An underwater thruster's duct has a wall about 7 mm thick, too much for one shot of polycarbonate on our press. This part fills the middle of that wall, and the duct is then moulded round it.

Sizes are in mm, with stations from the duct's front lip:
- Duct surfaces: bore radius 39.2 at station 22. Outside radius 46.6 at station 13 and 46.2 at station 44, where the duct ends.
- Steel in the duct's mould that can hold the part: blocks at both sides and the bottom, 7.7 wide, out to radius 43.6, up to station 13.6. Also four diagonal bars, 4.8 wide, from station 22 rearwards, out to radius 40.6 and rising to 44.5 between stations 38 and 43.
- Screws of 2.9 pass radially through the same sides and bottom at station 6.
- On top, inside the 2.2 rim of a mounting pad 30 wide, the plastic must come unbroken from the second shot. The pad runs from station 2 to 42 and is round at both ends.

No hollow may remain, because the duct works at 3,000 m. We need 5,000 a year.

The part has to split a 7 mm wall into layers that the press can fill, and it must stay put while the second shot flows. I injection mould it in polycarbonate, the duct's own material, so the two fuse.

Its ring is about 3 mm thick, thinner at both edges and only 1 to 2 mm over the steel blocks, and runs from station 4 to 37, which leaves about 2 mm of duct inside and outside. The three steel blocks locate it at the front. At the rear, four ribs about 3 mm wide reach inwards to rest on the diagonal bars. That steel stops the part inwards and forwards, but alone it would leave 2 mm free outwards, and rearwards only the bars' 0.7° taper for the first 2 mm, until the ribs met the bars' steep rise. So four fins, as wide as the ribs and in line with them, reach out to the duct's surface and bear on the mould's outer wall. Their tails run back to the duct's end at station 44 and stop the part rearwards. The tails are about 2.8 mm thick behind the ring and 1.6 mm over the bars' ends, on which they rest. The fins start at the part's front edge, because the outer half of its own mould draws off rearwards and would catch on fins that began over the ribs. They show on the duct's outside as four narrow strips.

The ring is open on top, so the second shot forms the pad in one piece. The opening follows the pad's round ends: it is 15 mm wide at station 4, 27 mm from station 13 to 31 and 19 mm at station 37, which keeps the part about 1 mm clear of the rim's inner side. An opening 25 to 29 mm wide all along would be simpler, but at both front corners, near station 6, it would leave a lump of second shot about 6.5 mm thick, which can hold a hollow. A slide from above forms the opening. Notches 5.5 mm wide keep the part clear of the three screws. The openings' sides lean by about 3°, so the slide and the mould's halves can shut on each other there without scraping.

The part in CadQuery (millimetres):

```python
"""Duct inlay. It sits in the duct's mould on three steel blocks and four steel bars, and four fins bear on the mould's outer wall. It shows only there.

The duct's axis runs along Y, y is the station behind the front lip, and Z points up.
The blocks leave pockets in the duct for the feet of the motor's base, and the bars leave slots for the tongues of the tail cone.
"""

import math
import cadquery as cq

DRAFT = 0.7
TAPER = math.tan(math.radians(DRAFT))
PLAY = 0.1  # on each side of a moulded fit; it is also the bond line of the tail cone
QUARTERS = (0, 90, 180, 270)
DUCT_L = 44
THROAT_R, THROAT_Y = 39.2, 22
LIP_R, LIP_Y, SEAM = 48.3, 2.1, 0.1
DUCT_FOIL = [  # radius, station, corner radius
    (45.2, 0, 2.2), (LIP_R, 0, 2), (LIP_R, LIP_Y, 0), (LIP_R - SEAM, LIP_Y, 0), (48, 6.3, 4), (46.6, 13.3, 6), (46.2, DUCT_L, 1),
    (44.2, DUCT_L, 1), (39.4, 37.5, 17), (THROAT_R, THROAT_Y, 0), (THROAT_R + SEAM, THROAT_Y, 0), (39.5, 6.5, 18)]
SEAT_R = LIP_R
SEAT_ANGLES = (0, 180, 270)
SCREW_Y = 6
INLAY_FOIL = [(44.3, 4, 0.5), (45.8, 4, 0.5), (45.7, 6.5, 4), (44.6, 13.3, 6), (44.2, 37, 0.5), (42.2, 37, 0.5), (41.6, 32, 8), (41.4, THROAT_Y, 0), (41.7, 8.5, 8)]
INLAY_END_Y = INLAY_FOIL[4][1]
INLAY_GAP = [(5.5, 1), (13.5, 13), (13.5, 31), (7.5, 40)]  # half the width, station: the opening under the pad stays 1 clear of the rim's inner side
INLAY_FIN = [(45, 4), (43.2, 13), (43.6, DUCT_L)]  # radius, station: the fins' inner edge, which lies in the ring and then under the tails
INLAY_NOTCH, INLAY_RIB = 5.5, 3  # it is open round the screws too, and ribs back the tongues' slots; the fins are as wide as the ribs
SHUT_OFF = math.tan(math.radians(3))  # the lean of those openings' sides, where the mould's slide and halves shut on each other
FOOT_R = 43.5
FOOT_W = 7.5
FOOT_Y = 2
FOOT_END_Y = 13.6
TAIL_SHOULDER_Y = 38
STRUT_ANGLES = (45, 135, 225, 315)
TONGUE_W, TONGUE_T, TONGUE_END_Y, TONGUE_END_R = 4.6, 1.3, 43.4, 44.4


def across(y):
    """The plane square to the axis at a station; it faces the nose."""
    return cq.Workplane("XZ", origin=(0, y, 0))


def outline(corners):
    """A polygon from (x, y, corner radius)."""
    points = [(x, y) for x, y, _ in corners]
    shape = cq.Sketch().polygon([*points, points[0]])
    for x, y, radius in corners:
        if radius:
            shape = shape.reset().vertices(cq.selectors.NearestToPointSelector((x, y, 0))).fillet(radius)
    return shape.reset()


def ring(corners):
    """A foil turned about the duct's axis."""
    return cq.Workplane("XY").placeSketch(outline(corners)).revolve(360, (0, 0, 0), (0, 1, 0))


def wedge(angle, rows):
    """A foot, a tongue or their pockets, from rows of station, inner radius, outer radius and width."""
    sections = [
        across(y).transformed(rotate=(0, 0, angle)).moveTo((inner + outer) / 2, 0).rect(outer - inner, width).val()
        for y, inner, outer, width in rows
    ]
    return cq.Workplane(obj=cq.Solid.makeLoft(sections, True))


def foot_r(y):
    return FOOT_R - (y - FOOT_Y) * TAPER


def foot_w(y):
    return FOOT_W - 2 * (y - FOOT_Y) * TAPER


def tongue_r(y):
    return THROAT_R + TONGUE_T + (y - THROAT_Y) * TAPER


def tongue_w(y):
    return TONGUE_W + 2 * (y - THROAT_Y) * TAPER


def duct_pockets():
    """Pockets for the feet, open to the front, and slots for the tail cone's tongues, open to the rear."""
    backs = ((THROAT_Y, tongue_r(THROAT_Y)), (TAIL_SHOULDER_Y, tongue_r(TAIL_SHOULDER_Y)), (TONGUE_END_Y, TONGUE_END_R), (DUCT_L + 1, TONGUE_END_R + PLAY))
    pockets = cq.Workplane("XY")
    for angle in QUARTERS:
        pockets = pockets.union(wedge(angle, [(y, THROAT_R - 1, foot_r(y) + PLAY, foot_w(y) + 2 * PLAY) for y in (0, FOOT_END_Y)]))
    for angle in STRUT_ANGLES:
        pockets = pockets.union(wedge(angle, [(y, THROAT_R - 1, r + PLAY, tongue_w(y) + 2 * PLAY) for y, r in backs]))
    return pockets


def inlay_gaps():
    """Where the inlay is open: under the pad, and round the three other duct screws."""
    sections = []
    for z in (THROAT_R - 3, SEAT_R):
        side = [(x + (z - FOOT_R) * SHUT_OFF, y) for x, y in INLAY_GAP]
        points = [*side, *[(-x, y) for x, y in side[::-1]]]
        sections.append(cq.Wire.makePolygon([cq.Vector(x, y, z) for x, y in points], close=True))
    gaps = cq.Workplane(obj=cq.Solid.makeLoft(sections, True))
    for angle in SEAT_ANGLES:
        gaps = gaps.union(wedge(angle, [(y, THROAT_R - 3, SEAT_R, INLAY_NOTCH + 2 * (SCREW_Y - y) * SHUT_OFF) for y in (0, SCREW_Y + INLAY_NOTCH / 2)]))
    return gaps


def inlay_fins():
    """Fins out to the duct's surface, with tails that run back to its end; they narrow rearwards, the way the mould's outer half draws off."""
    fins = cq.Workplane("XY")
    for angle in STRUT_ANGLES:
        fins = fins.union(wedge(angle, [(y, r, LIP_R, INLAY_RIB - 2 * (y - THROAT_Y) * TAPER) for r, y in INLAY_FIN]))
    return fins.intersect(ring(DUCT_FOIL))


def inlay_blank():
    blank = ring(INLAY_FOIL)
    for angle in STRUT_ANGLES:
        blank = blank.union(wedge(angle, [(y, THROAT_R + TONGUE_T / 2, FOOT_R, INLAY_RIB - 2 * (y - THROAT_Y) * TAPER) for y in (THROAT_Y, INLAY_END_Y - 1)]))
    return blank.union(inlay_fins()).cut(inlay_gaps())


result = inlay_blank().cut(duct_pockets())
```
